One filtered nitrogen supply has to reach two main gas valves, five pilot valves, a pressure switch and a purge hose. Design the block that shares it out. It stands on a 4 mm panel.

Origin: middle of the block's upper end, on the panel; y up, z off the panel.

- Upper and lower ends: G1/4 connectors at x 0, z 25.
- From the filter: G1/4 on the -x side, y -110, z 25. Purge hose fitting: M5, same side and height, y -72.
- Panel screws: M5 x 12 from behind, at y -30 and -85.
- Pilot valves: bases 22 x 16 and 14 high, each sealed by an O-ring round a central gas hole. M3 x 20 screws at (8, -5) and (-8, 5) from its centre.
- Pressure switch: G1/8.

Up to 2.4 bar and 150 l/min. The gas goes on to bare wafers, so nothing may shed. 120 a year.

Making the block itself the pilot valves' base saves five sets of fittings, and with them five places to leak.

A single 10 mm gallery runs from end to end at z 25, so the two end ports are simply its mouths. At 2.4 bar, 150 l/min moves through it at about 9 m/s. Filter and purge ports meet it from the side. The pilot valves and the pressure switch reach it through holes from the front that stop just inside it.

The valves stand in a row at 17 mm pitch, which leaves 1 mm between their bases. With the switch below them and room for the end ports, the block becomes 140 mm long. It is 30 mm wide and 40 high. The panel screws' holes are 14 mm deep and stop 6 mm short of the gallery.

The pressure switch's hole is at y -121, which leaves 1.1 mm to the lower end port and 1.7 mm to the filter port. Only 1 mm further down, it would come within 0.135 mm of the end port, and a web that thin can tear off into the gas.

Flat bar of 316L, milled, drilled and tapped, can be electropolished, so it leaves no coating in the gas. Polishing alone won't clear the burrs where the holes break into the gallery: they are brushed out first, and a cathode rod is run through the gallery so that the polish reaches its middle.

CAD program (build123d, mm):

```python
"""Gas block."""

from build123d import *

PX = (1, 0, 0)
NX = (-1, 0, 0)
PY = (0, 1, 0)
NY = (0, -1, 0)
NZ = (0, 0, -1)
SIDES = (-1, 1)
DOWN = (Align.CENTER, Align.CENTER, Align.MAX)


def aim(point, way):
    """A place whose z axis points that way."""
    return Location(Plane(origin=point, x_dir=PY if abs(Vector(way).X) > 0.9 else PX, z_dir=way))


M5 = (5, 0.8)
G_1_8 = (9.73, 0.907)
G_1_4 = (13.16, 1.337)
GAS_WAY_D = 4
PORT_DEPTH = 12
LINE_H = 25
FILTER_V = -110
GAS_BLOCK, PILOT_Y, PRESSURE_Y, GAS_BLOCK_SCREW_Y = (30, 140, 40), (-22, -39, -56, -73, -90), -121, (-30, -85)  # the switch's hole keeps 1.1 off the lower port
PURGE_PORT = aim((-GAS_BLOCK[0] / 2, -72, LINE_H), NX)  # for the purge hose
PILOT_TAP = 10
PILOT_SCREWS, PILOT_SEATS = [Pos(s * 8, -s * 5) for s in SIDES], [Pos(0, y, GAS_BLOCK[2]) for y in PILOT_Y]
GAS_GALLERY_D = 10
GAS_BLOCK_TAP = 14


def drill(places, d, depth):
    """Holes that go in against each place's z axis."""
    with Locations(*places):
        Cylinder(d / 2, depth, align=DOWN, mode=Mode.SUBTRACT)


def block(x, y, z, mode=Mode.ADD):
    """A box between limits."""
    with Locations(tuple(sum(span) / 2 for span in (x, y, z))):
        Box(*(abs(b - a) for a, b in (x, y, z)), mode=mode)


def gas_block_ports():
    """Upper end, lower end, and from the filter; G1/4."""
    return [aim((0, 0, LINE_H), PY), aim((0, -GAS_BLOCK[1], LINE_H), NY), aim((-GAS_BLOCK[0] / 2, FILTER_V, LINE_H), NX)]


b, length, high = GAS_BLOCK
with BuildPart() as part:
    block((-b / 2, b / 2), (-length, 0), (0, high))
    drill(gas_block_ports()[:1], GAS_GALLERY_D, length)
    drill(gas_block_ports(), G_1_4[0], PORT_DEPTH + 1)
    drill([(0, PRESSURE_Y, high)], G_1_8[0], high - LINE_H - 2)
    drill([PURGE_PORT], M5[0], b / 2 - 2)
    drill(PILOT_SEATS, GAS_WAY_D, high - LINE_H - 2)
    drill([seat * screw for seat in PILOT_SEATS for screw in PILOT_SCREWS], 3, PILOT_TAP)
    drill([aim((0, y, 0), NZ) for y in GAS_BLOCK_SCREW_Y], 5, GAS_BLOCK_TAP)

result = part.part
```
